A 33 x 50 x 7 mm lip seal has to sit round a 33 mm hollow shaft where it leaves a gearbox towards the motor, and this part holds it there. The gearbox wall has a 56 H7 bore only 8 mm long, measured inwards from a flat 74 mm face, and a bearing cup stands at its inner end; outside that face, 25 mm is free before the motor. Only the seal's friction and up to 0.4 bar from inside load it, though hot oil lies on one side and damp air on the other. Yearly need: 4,000.

An 8 mm wall cannot hold a 7 mm seal sunk below its edge and still leave a useful stop behind it. The carrier therefore puts most of the seal outside the wall.

Its spigot is 7 mm long and ends 1 mm short of the bearing cup. It measures up to 56.06 mm, so it presses into the 56 mm bore. The grip can be as little as 0.011 mm, and turned surfaces leave fine paths for oil, so retaining compound on the spigot seals the joint. A 62 mm flange stops against the flat face and fixes the depth without a gauge.

The seal's seat is 50 mm in diameter and 7.5 mm deep, which sinks the seal by 0.5 mm. Behind it the bore narrows to 47 mm as the seal's stop, with 7 mm a side of room round the shaft. Chamfers of 30° lead both press fits in.

All of this is round and lightly loaded, so it is turned from mild steel tube in one chucking, which keeps seat and spigot concentric. Zinc plating protects the end in damp air.

CAD program (FreeCAD, mm):

```python
"""Seal carrier.

z = 0 is its end towards the motor, and z runs into the gearbox; the wall's flat face lies at z = 7.
HUB_Y and CARRIER_Y are the places of that face and that end along the gearbox's shaft.
"""

import math

import FreeCAD as App
import Part
from FreeCAD import Vector

CHAMFER, LEAD_IN, LEAD_IN_ANGLE = 0.5, 1, 30
HUB_Y = -88
QUILL_D = 33
INPUT_SEAL = (QUILL_D, 50, 7)
SEAL_SUNK = 0.5
CARRIER_Y, CARRIER_D = -95, 62
CARRIER_L, CARRIER_BORE, CARRIER_SEAT, CARRIER_TIGHT = 14, 47, 56, 0.06  # H7/r6


def slope(degrees):
    return math.tan(math.radians(degrees))


def step_up(d, z, way=1, edge=CHAMFER, angle=45):
    """The chamfered start of a diameter at z, which runs on along way."""
    return [(d - 2 * edge * slope(angle), z), (d, z + way * edge)][::way]


def mouth(d, z, way=1, edge=CHAMFER, angle=45):
    """The same for a bore."""
    return [(d + 2 * edge * slope(angle), z), (d, z + way * edge)][::way]


CARRIER_SPIGOT, CARRIER_H = CARRIER_SEAT + CARRIER_TIGHT, HUB_Y - CARRIER_Y
CARRIER_OUTSIDE = [
    *step_up(CARRIER_D, 0, edge=LEAD_IN),
    (CARRIER_D, CARRIER_H),
    (CARRIER_SPIGOT, CARRIER_H),
    *step_up(CARRIER_SPIGOT, CARRIER_L, -1, LEAD_IN, LEAD_IN_ANGLE),
]
CARRIER_INSIDE = [
    *mouth(INPUT_SEAL[1], 0, 1, LEAD_IN, LEAD_IN_ANGLE),
    (INPUT_SEAL[1], SEAL_SUNK + INPUT_SEAL[2]),
    (CARRIER_BORE, SEAL_SUNK + INPUT_SEAL[2]),
    (CARRIER_BORE, CARRIER_L),
]


def turned(profile):
    """A body of revolution about z, from its corners."""
    points = [Vector(d / 2, 0, z) for d, z in profile]
    section = Part.Face(Part.makePolygon(points + points[:1]))
    return section.revolve(Vector(0, 0, 0), Vector(0, 0, 1), 360)


carrier = turned(CARRIER_OUTSIDE + CARRIER_INSIDE[::-1])

result = carrier
Part.show(result)
```
